- Job: holds the deck of a camera head's drive, with motor and layshaft on it, at a fixed height and place over the bearing plate.
- Datum: the plate's inner face, on the post's axis.
- Plate: a round seat, 8 mm across and 2.5 mm deep, with an M5 thread below it.
- Deck: underside at 45 mm, with the same kind of seat.
- An M5 screw runs down the axis from the deck into the plate, tightened to 4 kN.
- Load: up to 220 N sideways at each post from the gear teeth, in both directions.
- The deck is taken off for service and must return to its place.
- Room: a belt runs 8.5 mm from the axis. On the larger drives the outer ring of the output bearing stands 12 mm above the plate's inner face, 6 mm from the axis.
- Inside a closed housing; 240 a year.

The deck must come back to the same gear mesh, so the post locates as well as spaces. Each end has a 7.98 mm spigot for the 8 mm seat. It is 2 mm long, so it never touches the bottom of the 2.5 mm seat, and the shoulders, 45 mm apart, set the height.

The body is 11 mm across, which leaves 3 mm to the belt and 0.5 mm to the bearing's ring, so it can't be made thicker. Outside the seat, its shoulder bears on about 35 mm², so 4 kN of screw load gives 115 MPa. Aluminium 6061-T6 takes that. The clamped faces then hold the 220 N by friction: at 0.15 they hold 600 N.

A 5.5 mm bore clears the screw and leaves 1.2 mm of wall in the spigots. The post is turned from bar in light cuts and drilled afterward, so that the thin spigots stay round. Both ends are alike, so it can't be fitted upside down.

CAD program (CadQuery, mm):

```python
"""Deck post. Z starts at the plate's outer face; the plate's inner face, the datum, is at z = 12."""

import cadquery as cq

CLEARANCE = {3: 3.4, 4: 4.5, 5: 5.5, 6: 6.6, 8: 9, 12: 13.5}

PLATE = 12
DECK_LOW = 57
POST_D = 11
POST_SPIGOT = 8
POST_SEAT = 2.5

spigot, long = POST_SPIGOT / 2 - 0.01, POST_SEAT - 0.5

spigots = (
    cq.Workplane("XY", origin=(0, 0, PLATE - long))
    .circle(spigot)
    .extrude(DECK_LOW - PLATE + 2 * long)
    .edges("%CIRCLE")
    .chamfer(0.3)
)

post = (
    cq.Workplane("XY", origin=(0, 0, PLATE))
    .circle(POST_D / 2)
    .extrude(DECK_LOW - PLATE)
    .edges("%CIRCLE")
    .chamfer(0.3)
    .union(spigots)
    .faces(">Z")
    .workplane(origin=(0, 0, 0))
    .hole(CLEARANCE[5])
    .edges(cq.selectors.RadiusNthSelector(0))
    .chamfer(0.2)
)

result = post
```
